Design the door that closes the battery bay under a toy quadcopter and carries the pack; it opens by hand, without tools. Measure y rearward from the bay's front wall and z up from the belly's underside: the opening is 41.4 mm wide, its rear wall is at y 95.7 and is relieved 1.4 mm deep underneath, back to the tail at y 97.5. Each side wall, 1.5 mm thick, has ledges at z 3 under slots 2.2 mm high, centred at y 39 and 76, each with an entry notch 5.4 mm wide and 5.5 mm further back. In front, a gap 25.4 mm wide opens onto the belly's 1.2 mm floor. The pack is 35 x 74 x 19 mm, 102 g, centred at y 57.5 with its base at z 2.4, and a 15.5 x 7.5 mm plug, 30 mm long when mated, stands on edge ahead of it with its base at z 3.25. With x counted across from the bay's middle, the plug's middle is at x 3.6, y 7.4, and its +x end is turned 35° rearward. A hard landing multiplies weight by 30. We need 60,000 a year.

In a hard landing the pack presses down with 0.102 x 30 x 9.81 = 30 N. A snap catch shouldn't carry that, so the door lifts into the notches and slides 5.5 mm forward. Four hooks then sit on the ledges with 1.2 mm of overlap, and two tongues lie on the belly's floor in front.

The pack rests on four cross ribs, two at each pair of hooks, so its weight goes straight across to them. Upright edges stiffen the 1.2 mm plate, and two short ribs carry the plug.

A tab at the rear only stops the door from sliding back. It is 10 mm wide and bends over 16.5 mm. Its barb catches by 0.7 mm, a strain of 1.5 x 1.2 x 0.7 / 16.5² = 0.5%, which ABS bears many times. The tab reaches 3 mm past the tail for a fingernail.

Hooks and tongues overhang the plate's edge, so the mould forms their undersides without slides.

The model, in build123d:

```python
"""Battery door. It slides forward until two tongues lie on the belly's floor and four hooks on its ledges; these carry the pack.
A tab, which the pack doesn't touch, then clicks in ahead of the rear wall, and a fingernail pulls it down again.
Here the bay's front wall stands at y -56 and the belly's underside at z -14; y counts rearward and z up, as in the brief"""

import math
from build123d import *

WALL = 1.2
DRAFT = 0.75
GAP = 0.2
FLOOR = -14
BAY_W = 20.7
BAY_FRONT = -56
TAIL = 41.5
HOOKS = (-17, 20)
HOOK_L = 5
HOOK_LOW = -11
HOOK_TOP = -9
HOOK_OUT = 21.9
DOOR_PLAY, DOOR_RIB, DOOR_TONGUE, DOOR_TONGUE_L, DOOR_EDGE = 0.35, 1.2, (9, 12.4), 3, (-52, 31)
TAB_W, TAB_ROOT, TAB_OUT, BARB = 10, 23, 3, 0.7  # the door's catch
PACK_Y = 1.5
PACK_Z = FLOOR + WALL + DOOR_RIB
LEAD_Z = (-7, -4.4)
PLUG_T = 7.5
PLUG_AT = (3.6, -48.6)
PLUG_TURN = 35


def tan(degrees):
    return math.tan(math.radians(degrees))


def block(x0, x1, y0, y1, z0, z1):
    return Solid.make_box(abs(x1 - x0), abs(y1 - y0), abs(z1 - z0), Plane((min(x0, x1), min(y0, y1), min(z0, z1))))


def inset(points, by):
    """An anticlockwise polygon with every side moved inward."""
    corners, out = [Vector(*p) for p in points], []
    for a, b, c in zip(corners[-1:] + corners, corners, corners[1:] + corners[:1]):
        n, m = (Vector(-v.Y, v.X).normalized() for v in (b - a, c - b))
        moved = b + (n + m) * (by / (1 + n.dot(m)))
        out.append((moved.X, moved.Y))
    return out


def slab(points, z0, z1, draft=DRAFT):
    """A prism with this anticlockwise outline at z0, that narrows toward z1."""
    ends = ((points, z0), (inset(points, abs(z1 - z0) * tan(draft)), z1))
    return Solid.make_loft([Wire.make_polygon([(*p, z) for p in outline]) for outline, z in ends], ruled=True)


def pad(x0, x1, y0, y1, z0, z1, draft=DRAFT):
    (x0, x1), (y0, y1) = sorted((x0, x1)), sorted((y0, y1))
    return slab([(x0, y0), (x1, y0), (x1, y1), (x0, y1)], z0, z1, draft)


def both(shape):
    """A feature and its mirror image on the other side of the fuselage."""
    return [shape, shape.mirror(Plane.YZ)]


def bay_outline():
    right = [(BAY_W, BAY_FRONT), (BAY_W, TAIL - 3.8), (BAY_W - 2, TAIL - 1.8)]
    return right + [(-x, y) for x, y in reversed(right)]


edge, floor, front, catch = BAY_W - DOOR_PLAY, FLOOR + WALL, BAY_FRONT + DOOR_PLAY, bay_outline()[2][1] - GAP
with BuildPart() as door:
    with BuildSketch(Plane.XY.offset(FLOOR)):
        right = [(edge, front), (edge, TAIL - 2), (edge - 1.7, TAIL - 0.3)]
        Polygon(*right, *((-x, y) for x, y in reversed(right)), align=None)
        with Locations((0, TAB_ROOT)):
            Rectangle(TAB_W + 2 * WALL, TAIL, align=(Align.CENTER, Align.MIN), mode=Mode.SUBTRACT)
        with Locations((0, TAB_ROOT - 3)):
            RectangleRounded(TAB_W, TAIL + TAB_OUT - TAB_ROOT + 3, 2, align=(Align.CENTER, Align.MIN))
        with Locations((0, PACK_Y)):
            with GridLocations(0, 5.5, 1, 5):
                SlotOverall(22, 2.5, mode=Mode.SUBTRACT)  # vents
    extrude(amount=WALL)
    with BuildSketch(Plane.YZ):
        Polygon((catch - 3, floor), (catch, floor), (catch, floor + GAP + BARB), (catch - 0.6, floor + GAP + BARB), align=None)
    extrude(amount=TAB_W / 2 - 1, both=True)
    add(both(pad(edge - WALL, edge, *DOOR_EDGE, floor, HOOK_TOP)))
    for y in HOOKS:  # the pack lies on two ribs from hook to hook
        add(both(block(edge - 0.5, HOOK_OUT, y - HOOK_L / 2, y + HOOK_L / 2, HOOK_LOW, HOOK_TOP)))
        add([pad(0.5 - edge, edge - 0.5, y + s * 1.8 - 0.6, y + s * 1.8 + 0.6, floor, PACK_Z) for s in (-1, 1)])
    add([Pos(*PLUG_AT) * Rot(0, 0, PLUG_TURN) * pad(x - 0.6, x + 0.6, -3, 3, floor, LEAD_Z[0] - PLUG_T / 2) for x in (-5, 8)])  # rests for the plug
    add(both(block(*DOOR_TONGUE, front, BAY_FRONT + 3, floor, floor + 1.6)))
    add(both(block(*DOOR_TONGUE, BAY_FRONT - DOOR_TONGUE_L, BAY_FRONT + 1, floor + 0.1, floor + 1.6)))

result = door.part
```
